The turret turns on a camera head's pan spindle and carries two arms with a tilting pod. Heights count from its underside, the rest from the pan axis (x, y).

- Bearing boss below: 19 across, up to 8.4.
- Spindle flange: 19.18 across, top at 10.1, M2 screws at (±4.5, ±5.9), O-ring on top, 5.5 wire bore.
- Arms: flat faces at y = ±12.5, from 3.2 up; M1.6 screws at x = ±8.7, heights 5.6 and 13.4; 2 mm dowels at (7.4, -12.5) and (-7.4, 12.5), height 9.5.
- Socket: oblong 5.6 x 2, 3.5 long, at y = -7.1 to -10.6, height 12; O-ring 7 x 1 round it. The arm's plug, also 5.6 x 2, reaches in to y = -10.7; six 0.4 wires leave behind the socket in a sleeve 2.06 across.
- Pod: axis at 37.1, back 20.5 in radius; its barrel, 17.5 in radius, dips 22 degrees in use and 23.6 at its stop.
- Magnet: 3 x 1.5, underside, at (-8.6, 8.6).
- Port: 36 mm. Moment at the flange: 4.5 N m. Watertight; 200 a year.

Most of the shape is what is left between the flange below and the pod above. I turn a 35 mm body from 6061-T6, 15.8 mm high, bore it, mill the rest and anodise it.

The pod's back sweeps down to 37.1 - 20.5 = 16.6 mm, so the top stays 0.8 mm under it. A trough of 16.5 mm radius falls outward at 18 degrees and clears the dipped barrel by about 0.9 mm at the rim, but by only 0.1 mm when the pod is pushed on to its stop. That is too little: the pod's idler bush lets it sag 0.05 mm, and with the stop only 7 mm from the axis the barrel then dips 0.4 degrees more, about 0.2 mm at the rim, and can touch. The trough must fall at 19 degrees instead, which gives 0.3 mm more there. The opposite side has its mirror image.

Below, a 19.6 mm bore clears the boss and narrows to a 19.2 mm pilot that centres the flange. The M2 holes are blind, and the wire bore ends 1.4 mm under the trough, so no water path opens there.

The arm seats are cut at 12.5 mm and leave a 3.2 mm ledge under each arm. In one of them an oblong pocket clocks the socket and backs it with its floor, while a groove 0.8 mm deep squeezes the O-ring by a fifth. The magnet sits 0.3 mm deep, under potting.

The part in build123d (millimetres):

```python
"""Turret, drawn at its height in the head: its underside lies at z = 48.4."""

import math
from build123d import *

BODY_R = 17.5
TURRET_FOOT, TURRET_TOP = 48.4, 64.2
SCOOP_R, SCOOP_FALL, SCOOP_TOP = 16.5, 18, TURRET_TOP + 0.1
ARM_FOOT = 51.6
ARM_FACE = 12.5
ARM_SCREWS = [(x, z) for x in (-8.7, 8.7) for z in (54, 61.8)]
SEAM_BREAK, LEAD_IN = 0.15, 0.3
M16 = 1.6
M16_CORE = 1.25
M16_PITCH = 0.35
M2 = 2
M2_CORE = 1.6
M2_PITCH = 0.4
GROOVE_W = 1.3
GLAND = 0.8
RUNNING_W = 1.85
RUNNING_GLAND = 1.25
DOWEL_L = 5
DOWEL_BONDED = 2.02
MAGNET_H = 1.5
MAGNET_SEAT_D = 3.1
MAGNET_COVER = 0.3
WIRE_WAY_D = 2.1
DECK_FOOT = 40.6
PAN_W = 5
PAN_SPACER = 3.3
PAN_SHIM_T = 0.2
PAN_SHOULDER = DECK_FOOT + 2 * PAN_W + PAN_SPACER + PAN_SHIM_T
PAN_LAND_D = 10.5
PAN_RELIEF = 0.15
PAN_LIP = 0.35
PAN_SEAL_GROOVE = (PAN_LAND_D + 2 * RUNNING_GLAND, PAN_SHOULDER + PAN_RELIEF + PAN_LIP, RUNNING_W)
BOSS_TOP = PAN_SEAL_GROOVE[1] + RUNNING_W + PAN_LIP
HOME = (-8.6, 8.6)
FLANGE_D = 19.2
FLANGE_T = 1.5
FLANGE_FOOT = BOSS_TOP + 0.2
FLANGE_SCREWS = [(x, y) for x in (-4.5, 4.5) for y in (-5.9, 5.9)]
FLANGE_TAP = 3.7
TURRET_ROOM_R, TURRET_ROOF, TURRET_WELL = 9.8, FLANGE_FOOT + FLANGE_T, 62
SPINDLE_BORE = 5.5
PORT_Z = 60.4
CONNECTOR = (5.6, 2)
PORT_PLAY = 0.2
ARM_PLUG_L = 3
ARM_PLUG_SUNK = 1.2
ARM_SOCKET_L = 3.5
ARM_PLUG_FACE = ARM_FACE + ARM_PLUG_SUNK - ARM_PLUG_L
ARM_SOCKET_FACE = ARM_PLUG_FACE - 0.1
PORT_FLOOR = ARM_SOCKET_FACE - ARM_SOCKET_L
PORT_GROOVE, PORT_GROOVE_Z = (8.2, 5), 59.7  # the oblong that the port's O-ring lies round
ARM_DOWEL, ARM_DOWEL_DEEP, ARM_TAP = (7.4, 57.9), 1.5, 3.8
TURRET_OUT = [(BODY_R, TURRET_FOOT, SEAM_BREAK), (BODY_R, TURRET_TOP)]
TURRET_PILOT = [(TURRET_ROOM_R, TURRET_FOOT, 0.4), (TURRET_ROOM_R, FLANGE_FOOT - 0.2), (FLANGE_D / 2, FLANGE_FOOT + 0.1), (FLANGE_D / 2, TURRET_ROOF)]
TURRET_IN = [*TURRET_PILOT, (SPINDLE_BORE / 2, TURRET_ROOF, 0.2), (SPINDLE_BORE / 2, TURRET_WELL), (0, TURRET_WELL), (0, TURRET_TOP)]
UP = (Align.CENTER, Align.CENTER, Align.MIN)
DOWN = (Align.CENTER, Align.CENTER, Align.MAX)


def chamfered(points):
    """The corners of a closed outline, with those that name a chamfer cut off."""
    corners = []
    for before, corner, after in zip([points[-1], *points], points, [*points[1:], points[0]]):
        if len(corner) == 2 or not corner[2]:
            corners.append(corner[:2])
            continue
        for other in (before, after):
            share = corner[2] / math.dist(corner[:2], other[:2])
            corners.append(tuple(a + (b - a) * share for a, b in zip(corner[:2], other[:2])))
    return corners


def half_section(outer, inner):
    with BuildSketch(Plane.XZ) as section:
        Polygon(*chamfered([*outer, *inner[::-1]]), align=None)
    return section.sketch


def side_plane(y, facing):
    """The plane at y, looking to +y or -y. Its x is the piece's; its y is -facing * z."""
    return Plane(origin=(0, y, 0), x_dir=(1, 0, 0), z_dir=(0, facing, 0))


def on_side(y, facing, spots):
    """Places (x, z) on such a plane."""
    return [side_plane(y, facing) * Pos(x, -facing * z) for x, z in spots]


def on_level(z, facing, spots):
    """Places (x, y) on a level face that looks up or down."""
    return [Pos(x, y, z) * Rot(0 if facing > 0 else 180, 0, 0) for x, y in spots]


def blind_holes(places, d, depth):
    with Locations(*places):
        Cylinder(d / 2, depth, align=DOWN, mode=Mode.SUBTRACT)


def tapped_holes(places, depth, d=M16, core=M16_CORE, pitch=M16_PITCH):
    blind_holes(places, d, depth)
    blind_holes(places, core, depth + 1.6 * pitch)


def lead_ins(places, d, size=LEAD_IN):
    with Locations(*places):
        Cone(d / 2 - size, d / 2 + size, 2 * size, align=DOWN, mode=Mode.SUBTRACT)


def oblong(size, play=0.0):
    with BuildSketch() as outline:
        SlotOverall(size[0] + play, size[1] + play)
    return outline.sketch


def connector_pocket(place, play, depth):
    extrude(place * oblong(CONNECTOR, play), -depth, mode=Mode.SUBTRACT)
    loft([place * oblong(CONNECTOR, play + 0.4), place * Pos(0, 0, -0.2) * oblong(CONNECTOR, play)], ruled=True, mode=Mode.SUBTRACT)


with BuildPart() as turret:
    revolve(half_section(TURRET_OUT, TURRET_IN), Axis.Z)
    for side in (-1, 1):
        with Locations((0, side * (ARM_FACE + 5), ARM_FOOT)):  # seat of the arm
            Box(2 * BODY_R, 10, 20, align=UP, mode=Mode.SUBTRACT)
        with Locations(Pos(0, 0, SCOOP_TOP) * Rot(0, side * (90 + SCOOP_FALL), 0) * Pos(-side * SCOOP_R, 0, 0)):
            Cylinder(SCOOP_R, 22, align=UP, mode=Mode.SUBTRACT)
        tapped_holes(on_side(side * ARM_FACE, side, ARM_SCREWS), ARM_TAP)
        dowel = on_side(side * ARM_FACE, side, [(-side * ARM_DOWEL[0], ARM_DOWEL[1])])
        blind_holes(dowel, DOWEL_BONDED, DOWEL_L - ARM_DOWEL_DEEP + 0.2)
        lead_ins(dowel, DOWEL_BONDED, 0.2)
    port, seal = on_side(-ARM_FACE, -1, [(0, PORT_Z), (0, PORT_GROOVE_Z)])
    connector_pocket(port, PORT_PLAY, ARM_FACE - PORT_FLOOR)
    blind_holes([port], WIRE_WAY_D, ARM_FACE)
    extrude(seal * (oblong(PORT_GROOVE, 2 * GROOVE_W) - oblong(PORT_GROOVE)), -GLAND, mode=Mode.SUBTRACT)
    tapped_holes(on_level(TURRET_ROOF, -1, FLANGE_SCREWS), FLANGE_TAP, M2, M2_CORE, M2_PITCH)
    blind_holes(on_level(TURRET_FOOT, -1, [HOME]), MAGNET_SEAT_D, MAGNET_H + MAGNET_COVER)

result = turret.part
```
